A bar with two cameras nods on a robot's head. This part joins the bar to the two cheeks that swing it. Measure from the tilt axis: x across, y to the rear, z up, with the head level.
- Cheeks: top faces at z = 27, each 10 mm wide and 32 mm deep, middles at x = ±31. Each has two M4 threads, 11 mm deep, at y = ±10.
- Camera bar: 60 mm deep and 10 mm thick, centred over the axis, with 4.5 mm holes to match. With its load it weighs 1.8 kg.
- The head tilts 53° to the front and to the rear.
- A motor that doesn't tilt stands behind the axis, from y = 26 to 60. Its top is at z = -5.
- The cameras must not quiver when the robot drives.
- 20 a year.

The motor decides the thickness. If the bar lay on the cheeks, its lower rear edge (30, 27) would come down to z = -30 sin 53° + 27 cos 53° = -7.7 at full tilt, inside the motor. With 12 mm in between, the same edge stops at -0.5, which leaves 4.5 mm. The plate's own rear edge passes at +0.3.

So it is a block of 72 x 40 x 12 mm, laser-cut from 6061-T6. The 72 mm reach from one cheek's outer side to the other's, and 40 mm cover their 32 mm depth. Solid, it ties both cheeks into one stiff frame under the bar.

Four 4.5 mm holes go straight through. They are drilled, as a laser cuts no clean hole this small in 12 mm aluminium. One set of M4 x 30 screws then clamps bar, plate and cheeks together and still enters the cheeks by 8 mm. The corners are rounded to 6 mm, and the plate is tumbled and painted.

The model, in build123d:

```python
"""Tilt plate. The origin is the middle of its underside, 27 mm above the tilt axis."""

from functools import cache
from build123d import *

CLEAR = {2.5: 2.9, 3: 3.4, 4: 4.5, 5: 5.5, 6: 6.6, 8: 9}  # ISO 273 medium
CHEEK_X = 26
CHEEK_T = 10
CHEEK_SCREW_Y = 10
TILT_PLATE = (72, 40, 12)
DOWN = (Align.CENTER, Align.CENTER, Align.MAX)


def corners_of(size, z=0):
    return [Pos(i * size[0] / 2, j * size[1] / 2, z) for i in (-1, 1) for j in (-1, 1)]


def drill(places, diameter, depth):
    with Locations(*places):
        Cylinder(diameter / 2, depth, align=DOWN, mode=Mode.SUBTRACT)


def cheek_screws(z):
    return corners_of((2 * CHEEK_X + CHEEK_T, 2 * CHEEK_SCREW_Y), z)


@cache
def make_tilt_plate():
    with BuildPart() as plate:
        with BuildSketch():
            RectangleRounded(*TILT_PLATE[:2], 6)
        extrude(amount=TILT_PLATE[2])
        drill(cheek_screws(TILT_PLATE[2]), CLEAR[4], TILT_PLATE[2])
    return plate.part


result = make_tilt_plate()
```
